This is the rear half of a tilting camera housing for a toy quadcopter. The datum is the middle of the tilt axis, which lies in the joint with the front half, 17 × 11 mm. The front half has pilots for 1.4 × 8 screws 6.1 mm to each side and 2.3 mm up. Inside, it is 8.95 mm high at the joint and 8.8 mm high 1.3 mm ahead of it. The camera module's back, 7 × 7 mm, lies 1.4 mm ahead of the axis, and its flat cable leaves to the rear. The housing turns in 3.2 mm bores, in cheeks 17.6 mm apart, with 12.4 mm from the middle to each bore's end; a 3 × 1 mm O-ring sits at 10.75 mm. Level, it must stop on two rests, 5.3 mm to each side, from 8 to 10.6 mm behind the axis and 0.8 mm below it. At 75 degrees down it must stop on an edge 8 mm above and 1.3 mm behind. It is set by a child's finger; 200,000 a year.

Splitting the housing through its tilt axis lets each half carry half of both trunnions, so no core has to form a full round pin. The material is ABS, moulded with the parting line on that plane.

The trunnions are 3 mm thick and reach 12.3 mm out, past the O-rings. Two lugs run back to 9.3 mm behind the axis. Level, they lie on the rests; tilted down, the same lugs swing up against the edge at 75°. They are 3 mm wide, and the rear wall they spring from is 1.2 mm thick.

Inside, two ribs end 0.1 mm behind the module and keep it from moving back. They cross the joint by 1.3 mm, and their outer edges locate the front half. Screws pass through 1.6 mm holes in two bosses, and a 6.6 × 1.2 mm slot lets the flat cable out. A solid block joins each boss to the top wall, from the joint to the bottom, and runs into the side wall. Without it, a gap 3.8 mm deep would be left there, under 0.3 mm wide at the joint and under 0.05 mm at the bottom, and the mould steel that forms it would break. The plastic between screw hole and top is thus 2.4 mm thick, and may sink a little on the outside, where nothing has to fit.

The part in CadQuery (millimetres):

```python
"""Camera back. The camera looks along +z, and +y is up."""

import math
import cadquery as cq

SMALL_CLEAR = 1.6
CAMERA = (17, 10, 11)
TRUNNION_D = 3
TRUNNION_X = 12.3
CAMERA_BACK_WALL = 1.2
CAMERA_SCREWS, LUG_X, LUG_L, LUG_W, LUG_T = [(-6.1, 2.3), (6.1, 2.3)], 5.3, 9.3, 3, 1.6


def prism(at, size, z0, z1, draft=1, radius=0):
    """A rib, pad or pocket with this outline at z0, that narrows toward z1."""
    by, sections = abs(z1 - z0) * math.tan(math.radians(draft)), []
    for z, inset in ((z0, 0), (z1, by)):
        section = cq.Sketch().rect(size[0] - 2 * inset, size[1] - 2 * inset)
        if radius:
            section = section.vertices().fillet(radius - inset)
        sections.append(section.moved(cq.Location(cq.Vector(at[0], at[1], z))))
    return cq.Workplane("XY").placeSketch(*sections).loft(ruled=True)


def camera_form(inset=0):
    size = (CAMERA[0] - 2 * inset, CAMERA[2] - 2 * inset)
    return prism((0, 0), size, 0.5 if inset else 0, inset - CAMERA[1] / 2, 3, 2.6 - inset)


face = -CAMERA[1] / 2
back = camera_form().cut(camera_form(CAMERA_BACK_WALL))

start = CAMERA[0] / 2 - 0.7
trunnion = (
    cq.Workplane("YZ", origin=(start, 0, 0))
    .moveTo(-TRUNNION_D / 2, 0)
    .threePointArc((0, -TRUNNION_D / 2), (TRUNNION_D / 2, 0))
    .close()
    .extrude(TRUNNION_X - start)
)
for angle in (0, 180):
    back = back.union(trunnion.rotate((0, 0, 0), (0, 0, 1), angle))

boss_l = -face - 0.5
boss = cq.Solid.makeCone(
    3.4 / 2,
    3.4 / 2 + boss_l * math.tan(math.radians(0.6)),
    boss_l,
    cq.Vector(0, 0, 0),
    cq.Vector(0, 0, -1),
)
back = back.union(
    cq.Workplane("XY").pushPoints(CAMERA_SCREWS).eachpoint(lambda loc: boss.moved(loc))
)

for side in (1, -1):
    back = (
        back
        # a rib behind the module, whose edge locates the front
        .union(prism((0, side * 3.45), (1.25, 1.8), 1.3, face + 0.5, -0.6))
        .union(prism((side * LUG_X, 0), (LUG_W, LUG_T + 0.1), face + 0.5, -LUG_L, 0.6))
        # joins the boss to the top wall; a gap here would be too thin for the mould's steel
        .union(prism((side * 5.9, 3.4), (2.8, 2.2), 0, face + 0.5, -0.6))
    )

back = back.cut(
    cq.Workplane("XY", origin=(0, 0, face - 1))
    .pushPoints(CAMERA_SCREWS)
    .circle(SMALL_CLEAR / 2)
    .extrude(2 - face)
)
# for the flat cable
back = back.cut(
    cq.Workplane("XY", origin=(0, 0, face - 1))
    .box(6.6, 1.2, 2.5, centered=(True, True, False))
    .edges("|Z")
    .fillet(0.4)
)

result = back
```
